A screwed-on cover must keep hose water (IP65) out of a robot's electronics box, and this seal lies between the cover and the box's top edges. The side walls are 5 mm thick with outer faces 276 mm apart, and the 3 mm front wall's outer face is 312 mm ahead of the middle; the cover's underside is flat over a width of 273 mm, runs from 318 mm ahead of the middle back to a crease 283 mm behind it, and then falls at 45 degrees for 51 mm over the rear wall, whose top outer corner lies 45 mm down the slope. Screwed down, the cover stands 4 mm above every edge, its side skirts have 0.5 mm of play at each wall, and nuts on the slope's inside reach 36 mm down from the crease. The box is opened only for service, and 150 seals are needed a year.

The gap is 4 mm at every edge, so one thickness serves all round: 6 mm of soft closed-cell foam, squeezed by a third. That takes up the unevenness of a welded box without bowing a sheet cover.

It is die cut as one flat frame and glued to the cover. One piece has no corner joints to leak, and foam this soft folds over the 45 degree crease by hand, so nothing is moulded.

The frame is 272 mm wide outside, which keeps it on the flat and off the cover's side bends. It therefore bears on the inner 3 mm of each side wall's edge. Its front is 12 mm wide and passes the wall by 4 mm outside and 5 mm inside, so a cover that sits a little off still seals there. The sides are as wide, which gives the glue a good hold, but a sideways shift comes straight off their 3 mm: the skirts' play of 0.5 mm leaves 2.5 mm on the wall. Across the slope the band runs from 37 to 51 mm below the crease, just clear of the nuts.

The part in CadQuery (millimetres):

```python
"""Deck gasket."""

import math
import cadquery as cq

BODY_IN = 133
WALL_T = 5
BODY_OUT = BODY_IN + WALL_T
WALL_END = 316
SHEET = 2
DECK_TOP = 158
DECK_CREASE = 284
DECK_SLOPE = 52
SEAL_T = 6
SEAL_WIDE = 12


def polar(length, angle, start=(0, 0)):
    return (start[0] + length * math.cos(math.radians(angle)), start[1] + length * math.sin(math.radians(angle)))


def deck_line(depth):
    """The (y, z) line at that depth under the deck: the rear slope's end, the crease and the front end."""
    slope_end = polar(DECK_SLOPE, -45, (DECK_CREASE, DECK_TOP))
    return [
        polar(depth, -135, slope_end),
        (DECK_CREASE - depth * math.tan(math.radians(22.5)), DECK_TOP - depth),
        (-WALL_END, DECK_TOP - depth),
    ]


SLOPE = cq.Plane(origin=(0, DECK_CREASE, DECK_TOP), xDir=(1, 0, 0), normal=(0, 1, 1))  # its y runs down the rear slope


def make_deck_gasket():
    """Foam frame, folded as it is glued under the cover and drawn before the walls' edges squeeze it by a third.
    x = y = 0 is the box's middle, the front lies toward -y, and the cover's top is at z = 158"""
    half = BODY_OUT - SHEET
    upper, lower = deck_line(SHEET), deck_line(SHEET + SEAL_T)
    gasket = (
        cq.Workplane("YZ")
        .polyline(upper + lower[::-1])
        .close()
        .extrude(half, both=True)
        .edges(cq.selectors.NearestToPointSelector((0, *upper[1])))
        .fillet(2 * SEAL_T)
        .edges(cq.selectors.NearestToPointSelector((0, *lower[1])))
        .fillet(SEAL_T)
    )
    deck_opening = (
        cq.Workplane("XY", origin=(0, (DECK_CREASE - WALL_END + SEAL_WIDE) / 2, DECK_TOP))
        .rect(2 * (half - SEAL_WIDE), DECK_CREASE + WALL_END - SEAL_WIDE)
        .extrude(-4 * SEAL_T)
    )
    slope_opening = (
        cq.Workplane(SLOPE)
        .rect(2 * (half - SEAL_WIDE), 2 * (DECK_SLOPE - SEAL_WIDE - SHEET))
        .extrude(-4 * SEAL_T)
    )
    return gasket.cut(deck_opening).cut(slope_opening)


result = make_deck_gasket()
```
